- Closes the foot of a sliding sleeve on a leg support, and stops the rod inside at the shortest setting.
- Datum: the sleeve's foot.
- Sleeve: 12 outside; its bore tapers from 8.9 at the foot to 7.4 at 86 up.
- Rod: its end carries a 0.5 washer and a screw head 2.4 high. The washer's upper limit is a shoulder at 86, and the rod needs exactly 70 of travel below that.
- Fixing: an M3 × 10 set screw through a 3.2 hole in the sleeve's back, 6.5 up.
- Load: the rod's end pressed down on it with 50 N, now and then knocked.
- Sweat and rain. 16,000 a year.

The length follows from the travel: 86 − 70 − 0.5 − 2.4 = 13.1 mm. The rest can be as plain as possible, so this is a slice of round acetal bar with one cross hole. It needs no mould, and acetal neither rusts nor swells much in the wet.

Bar of 8.5 mm is the largest round size that still slides in freely. At 13.1 mm up, the sleeve's bore has narrowed to about 8.7.

The cross hole is at mid-length, so the plug can go in either end first. It is drilled 2.5 mm and tapped M3 all the way for the screw, as the sleeve's 3.2 mm hole only lets it pass; the program draws the thread plain, at its outer 3 mm. The screw fills the plug's 8.5 mm and stands 1.5 mm out into the sleeve's wall, which pins the plug against the rod's push. At 50 N that is about 12 MPa on 3 × 1.4 mm of wall.

CAD program (build123d, mm):

```python
"""End plug. It shuts the sleeve's foot, and stops the rod at the shortest setting."""

from build123d import *

UPWARD = (Align.CENTER, Align.CENTER, Align.MIN)
LENGTH_TRAVEL = 70  # for wearers of 1.5 to 1.9 m
STOP_WASHER_T = 0.5
STOP_HEAD_H = 2.4
SHOULDER_Z = 86
PLUG_L = SHOULDER_Z - LENGTH_TRAVEL - STOP_WASHER_T - STOP_HEAD_H
PLUG_D = 8.5
PLUG_SCREW_D = 3  # M3: drilled 2.5 and tapped all the way, drawn plain at the thread's outer diameter

with BuildPart() as plug:
    Cylinder(PLUG_D / 2, PLUG_L, align=UPWARD)
    with Locations((0, 0, PLUG_L / 2)):
        Cylinder(PLUG_SCREW_D / 2, 2 * PLUG_D, rotation=(90, 0, 0), mode=Mode.SUBTRACT)

result = plug.part
```
